A robot lifts 40 kg plastic boxes by pressing a flat metal disc against each end, and the discs need a surface that doesn't let the box slip. Each disc is 180 mm across and held by four countersunk M6 screws on a 50 mm circle, at 45° to the arm, which fitters must be able to undo with a 4 mm hex key; the arm presses with about 245 N while the box pulls down with 196 N. A rib on each end of the box sticks out about 16 mm, lies 0.5 mm above the disc's rim and catches the box if it slips. Boxes are clean and dry, up to 8 mm of thickness is free, and we use 60 a year plus spares.

The friction must be at least 196 / 245 = 0.8. Soft natural rubber on dry plastic gives about 0.8 to 0.9, so there is little or nothing in hand, and it should be tried on the real boxes. Oil would spoil it, but the boxes are clean. The 0.8 is for a box at rest: even at 0.9 the rubber holds only 0.9 × 245 = 220 N, 12% more than the weight, so a jolt as the robot lifts or walks can make the box slip. It then sinks 0.5 mm, until its ribs rest on the pads' rims, so only boxes with these ribs may be lifted.

The facing is a plain 5 mm disc, laser-cut from sheet and glued to the metal. It covers the full 180 mm, because a large area keeps the pressure low: 245 N over about 25,200 mm² is 0.01 MPa, which doesn't dent a box wall. The thickness lets the rubber follow small unevenness in the wall.

Four 8 mm holes lie over the screws. A hex key passes through them, but the 13 mm heads don't, so the screws stay with the disc when it comes off. Loosened a little at a time in turn, they release disc and facing together, and a worn pad is changed as one piece.

The model, in CadQuery:

```python
"""Pad facing."""

import cadquery as cq

PAD_D, PAD_FACE = 180, 50
PLATE = 4.76
FOREARM_HALF = 22
TOOL_FACE_PCD = 50  # ISO 9409-1-50-4-M6
PAD_T, FACING_T = PLATE, 5
PAD_HUB = PAD_FACE - FOREARM_HALF - PAD_T - FACING_T

facing = (
    cq.Workplane("XY", origin=(0, 0, PAD_HUB + PAD_T))
    .circle(PAD_D / 2)
    .polarArray(TOOL_FACE_PCD / 2, 45, 360, 4)
    .circle(8 / 2)  # to reach the screws
    .extrude(FACING_T)
)

result = facing
```
